Cover for the bay in which a toy drone is stowed, seen through it on the shelf. Datum: the hinge axis at mid-width; y to the rear, z up.

1. It sits in a rebate 57 mm wide, from y −55.1 to the rear face at +2.6, floor z +1.5. That face leans 1 degree, and is at y +2.65 at z −3.5.
2. The drone reaches z +6.5. Stay under z +12.
3. Hinge: two cradles, 2.6 mm wide and open upward, end at x ±29.7. Beyond them is free space under the deck, whose underside is at z +1. The outer end of each cradle has a lead-in at the deck's top, z +2.5: 0.35 mm wide and 0.6 mm deep. Ears have room from x ±25.05 to ±28.4.
4. Latch: a fixed lip at y −55.05, underside z −3.4, in an opening 13 mm wide.
5. Opens at least 95 degrees and stays there.
6. Fitted by pushing in, without tools or extra pieces. Survives a 1 m drop.
7. 200,000 a year.

Seeing the drone calls for a clear plastic, and push-fit hinge and latch call for one that bends. Polycarbonate does both; acrylic is likely to crack. It is one moulding with 1.2 mm walls, a shallow tray whose inside is at z +7.9, 1.4 mm above the drone.

An ear at each rear corner carries an outward pin. Its tip reaches x 30.4, so 0.7 mm lies under the deck. A slit between side wall and rear wall lets the ear spring inward, and a ramp on the tip, 0.5 mm deep, cams it in over the cradle's 0.35 mm lead-in while the lid is pushed down open. Closed, the tip is square to the deck and holds.

At the front a tab 11.2 mm wide carries a bead that lies 0.7 mm under the lip. It enters over a 34 degree ramp and leaves over a 60 degree face, so a firm pull opens it. The rear wall's lower edge butts on the housing at 100 degrees, past upright, so the lid rests open.

The model, in FreeCAD:

```python
"""Lid, drawn closed. The origin lies on the table under the middle of the bay; the brief's datum, the hinge axis, is at y 25.6, z 29.5."""

import math
import FreeCAD as App
import Part
from FreeCAD import Vector

DRAFT = 1
REAR = 28.6
LID_HALF = 28.2
LID_FRONT = -29.2
LID_RIM = 31
LID_TOP = 38.6
LID_WALL = 1.2
HINGE_Y, HINGE_Z, HINGE_PIN_R, CRADLE_END, EAR_R = 25.6, 29.5, 1.2, 29.7, 2.2
HINGE_TIP_R, HINGE_PIN_END, EAR_BACK, EAR_SLIT = 0.9, 30.4, 1.5, 1.4
TIP_RAMP = 0.5
SNAP_ANGLE = 30
TAB_HALF, TAB_T, TAB_END, TAB_CORNER, BEAD_Z, BEAD = 5.6, 1.05, 23.8, 1, 25.6, 1.1
CATCH_ANGLE = 60
LID_HEEL, HEEL_RELIEF = HINGE_Z + 3.25, 0.4  # the rear wall's edge; beside the ears it butts on the housing when open


def tan(degrees):
    return math.tan(math.radians(degrees))


def frame(x0, x1, y0, y1, z, front=0, rear=0):
    """A rectangular wire at the height z, with the corner radii of its front and its rear."""
    if not front:
        return Part.makePolygon([Vector(x0, y0, z), Vector(x1, y0, z), Vector(x1, y1, z), Vector(x0, y1, z), Vector(x0, y0, z)])
    arcs = [Part.makeCircle(r, Vector(x, y, z), Vector(0, 0, 1), start, start + 90) for x, y, r, start in (
        (x1 - rear, y1 - rear, rear, 0),
        (x0 + rear, y1 - rear, rear, 90),
        (x0 + front, y0 + front, front, 180),
        (x1 - front, y0 + front, front, 270),
    )]
    edges = []
    for k, arc in enumerate(arcs):
        ahead = arcs[(k + 1) % 4]
        edges += [arc, Part.makeLine(arc.valueAt(arc.LastParameter), ahead.valueAt(ahead.FirstParameter))]
    return Part.Wire(edges)


def drafted(x0, x1, y0, y1, start, end, angle=DRAFT, front=0, rear=0):
    """The frame, true at the height start, drawn to the height end and narrowing on its way."""
    inset = abs(end - start) * tan(angle)
    near = frame(x0, x1, y0, y1, start, front, rear)
    if front:
        front, rear = front - inset, rear - inset
    far = frame(x0 + inset, x1 - inset, y0 + inset, y1 - inset, end, front, rear)
    return Part.makeLoft([near, far], True, True)


def lid_form(wall=0):
    """The closed lid with its skirt down to the tab's end; with a wall, the room inside it."""
    grow = (LID_RIM - TAB_END) * tan(DRAFT) - wall
    top = LID_TOP - wall
    form = drafted(-LID_HALF - grow, LID_HALF + grow, LID_FRONT - grow, REAR + grow, TAB_END, top, DRAFT, 3 - wall, 1.7 - wall)
    return form.makeFillet(1.4 - wall * 0.95, [e for e in form.Edges if e.BoundBox.ZMin > top - 0.01])


lid = lid_form().cut(lid_form(LID_WALL))

# A slit frees each side wall from the rear wall, so that its ear springs in when the lid is pushed into its hinge
for s in (1, -1):
    inside = LID_HALF - LID_WALL + 0.15
    x0, x1 = sorted((s * (inside - EAR_SLIT), s * inside))
    lid = lid.cut(drafted(x0, x1, HINGE_Y + EAR_BACK - 0.5, REAR + 1, TAB_END, LID_TOP - LID_WALL))

# The skirt is cut back to the rim, which leaves the two ears and the tab
x = -LID_HALF - 1
profile = Part.makePolygon([Vector(x, y, z) for y, z in (
    (HINGE_Y - EAR_R, HINGE_Z),
    (HINGE_Y - EAR_R, LID_RIM),
    (LID_FRONT - 1, LID_RIM),
    (LID_FRONT - 1, TAB_END),
    (REAR + 1, TAB_END),
    (REAR + 1, LID_HEEL),
    (HINGE_Y + EAR_BACK, LID_HEEL),
    (HINGE_Y + EAR_BACK, HINGE_Z),
)])
ear = Part.Arc(
    Vector(x, HINGE_Y + EAR_BACK, HINGE_Z),
    Vector(x, HINGE_Y + (EAR_BACK - EAR_R) / 2, HINGE_Z - (EAR_R + EAR_BACK) / 2),
    Vector(x, HINGE_Y - EAR_R, HINGE_Z),
).toShape()
skirt = Part.Face(Part.Wire(profile.Edges + [ear])).extrude(Vector(2 * (LID_HALF + 1), 0, 0))
skirt = skirt.cut(drafted(-TAB_HALF, TAB_HALF, LID_FRONT - 2, LID_FRONT + 3, LID_RIM, TAB_END))
lid = lid.cut(skirt)
lid = lid.cut(drafted(-TAB_HALF - 1, TAB_HALF + 1, LID_FRONT + TAB_T, LID_FRONT + 3, LID_RIM, TAB_END, -DRAFT))
lid = lid.cut(Part.makeBox(2 * (LID_HALF - 4.5), 3, HEEL_RELIEF, Vector(4.5 - LID_HALF, REAR - 2, LID_HEEL)))

# The bead closes over a 34 degree ramp; a thumb on the front wall frees it, and so does a firm pull
x = 0.5 - TAB_HALF
foot = Vector(x, LID_FRONT + 0.1, TAB_END + 0.02)
crest = Vector(x, LID_FRONT - BEAD, BEAD_Z)
head = Vector(x, LID_FRONT + 0.1, BEAD_Z + (BEAD + 0.1) / tan(CATCH_ANGLE))
bead = Part.Face(Part.makePolygon([foot, head, crest, foot])).extrude(Vector(2 * (TAB_HALF - 0.5), 0, 0))
bead = bead.makeFillet(0.25, [e for e in bead.Edges if e.BoundBox.YMax < LID_FRONT - BEAD + 0.01])
lid = lid.fuse(bead)

# The tab's lower corners are rounded
for s in (1, -1):
    centre = TAB_HALF - 0.1 - TAB_CORNER
    width = TAB_HALF + 1 - centre
    corner = Part.makeBox(width, 4, TAB_CORNER + 1, Vector(min(s * centre, s * (TAB_HALF + 1)), LID_FRONT - 2, TAB_END - 1))
    corner = corner.cut(Part.makeCylinder(TAB_CORNER, 4, Vector(s * centre, LID_FRONT - 2, TAB_END + TAB_CORNER), Vector(0, 1, 0)))
    lid = lid.cut(corner)

# Each pin's tip has a ramp on the side that leads while the lid stands open, and is square where the deck holds it
for s in (1, -1):
    root, shoulder, neck = LID_HALF - 0.5, CRADLE_END - 0.85, CRADLE_END - 0.35
    out = Vector(s, 0, 0)
    pin = Part.makeCylinder(HINGE_PIN_R, shoulder - root, Vector(s * root, HINGE_Y, HINGE_Z), out)
    taper = Part.makeCone(HINGE_PIN_R, HINGE_TIP_R, neck - shoulder, Vector(s * shoulder, HINGE_Y, HINGE_Z), out)
    tip = Part.makeCylinder(HINGE_TIP_R, HINGE_PIN_END - neck, Vector(s * neck, HINGE_Y, HINGE_Z), out)
    lid = lid.fuse(pin.multiFuse([taper, tip]))
    ramp = HINGE_Y + HINGE_TIP_R - TIP_RAMP / tan(SNAP_ANGLE)
    z = HINGE_Z - HINGE_PIN_R
    start = Vector(s * HINGE_PIN_END, ramp, z)
    wedge = Part.Face(Part.makePolygon([
        start,
        Vector(s * HINGE_PIN_END, ramp + 1, z),
        Vector(s * (HINGE_PIN_END - tan(SNAP_ANGLE)), ramp + 1, z),
        start,
    ])).extrude(Vector(0, 0, 2 * HINGE_PIN_R))
    lid = lid.cut(wedge)

result = lid.removeSplitter()
Part.show(result)
```
